Please design the bearing carrier for the last pinion in a robot's wrist. The pinion, its bearings and a mitre gear are built into it on the bench and pushed into an aluminium housing as one unit.

All positions are along the pinion's axis from the mitre gears' apex. The housing's wall has a 70 mm bore from 62 to 80, an outer face at 80 with a 108 mm spot face, and four M6 threads on an 88 mm circle. The shaft has seats for a 6004 bearing (20 × 42 × 12) from 54 to 66 and a 6005 (25 × 47 × 12) from 112 to 124; between them it is 30 mm thick. The mitre gear ends at 50, the reducer's gears begin at 132.

At peak the mitre gear, centred near 27, brings 550 N sideways and 140 N of thrust away from the apex. Greased. 400 a year.

Both bearings must be in line and keep their fit while the gear's side load reverses. I turn the carrier from C45, which holds a bearing seat better than the aluminium round it.

The mitre gear overhangs the first bearing by 33 mm. With 58 mm between bearing centres the 6004 takes about 860 N and the 6005 about 310, both small for these sizes.

Each outer ring sits in an N7 bore against a shoulder: the 6004 against a 36 mm bore, the 6005 against a 42 mm one. The 36 mm bore clears the shaft by 3 mm all round.

Outside, a 69.98 mm spigot runs from 54 to 80 and centres the piece in the housing's bore. A 10 mm flange, 104 mm across, bears on the face and has four 6.6 mm holes. Behind it the body drops to 60 mm, which leaves 6.5 mm round the larger bearing, and ends at 124, short of the reducer's gears.

CAD program (CadQuery, mm):

```python
"""A6 cartridge."""

import cadquery as cq

LEAD = 0.5  # lead-in chamfer of seats, spigots and shaft ends
CENTRING = 0.02  # a centring spigot has this under its size (h6), and its pilot bore over it (H7)
CLEAR = {3: 3.4, 4: 4.5, 5: 5.5, 6: 6.6, 8: 9, 10: 11, 12: 13.5, 16: 17.5, 20: 22, 24: 25}

B6004 = (20, 42, 12, 27)
B6005 = (25, 47, 12, 32)


def seat_of(size):
    """N7, so that the outer ring doesn't creep."""
    return size[1] - 0.015


BEVEL_BACK = 50
SHIM_T = 4
CARTRIDGE_GRIP = 10
THROAT_D = 70
A6_WALL = 80
A6_FLANGE = 104
NOSE = BEVEL_BACK + SHIM_T
A6_BEARINGS = (NOSE, 112)
A6_CLIP = A6_BEARINGS[1] + B6005[2]

spigot = (THROAT_D - CENTRING) / 2
flange = A6_FLANGE / 2
flange_top = A6_WALL + CARTRIDGE_GRIP
front_seat = seat_of(B6004) / 2
front_end = NOSE + B6004[2]
rear_seat = seat_of(B6005) / 2
rear_start = A6_BEARINGS[1]

outside = [
    (spigot - LEAD, NOSE),
    (spigot, NOSE + LEAD),
    (spigot, A6_WALL),
    (flange - LEAD, A6_WALL),
    (flange, A6_WALL + LEAD),
    (flange, flange_top - LEAD),
    (flange - LEAD, flange_top),
    (30, flange_top),
    (30, A6_CLIP - LEAD),
    (30 - LEAD, A6_CLIP),
]
inside = [
    (front_seat + LEAD, NOSE),
    (front_seat, NOSE + LEAD),
    (front_seat, front_end),
    (18 + LEAD, front_end),
    (18, front_end + LEAD),
    (18, rear_start - 3 - LEAD),
    (18 + LEAD, rear_start - 3),
    (21, rear_start - 3),
    (21, rear_start - LEAD),
    (21 + LEAD, rear_start),
    (rear_seat, rear_start),
    (rear_seat, A6_CLIP - LEAD),
    (rear_seat + LEAD, A6_CLIP),
]

result = (
    cq.Workplane("XZ")
    .polyline(outside + inside[::-1])
    .close()
    .revolve(360, (0, 0), (0, 1))
    .copyWorkplane(cq.Workplane("XY", origin=(0, 0, flange_top)))
    .polarArray(88 / 2, 45, 360, 4)
    .hole(CLEAR[6], CARTRIDGE_GRIP + 1)
)
```
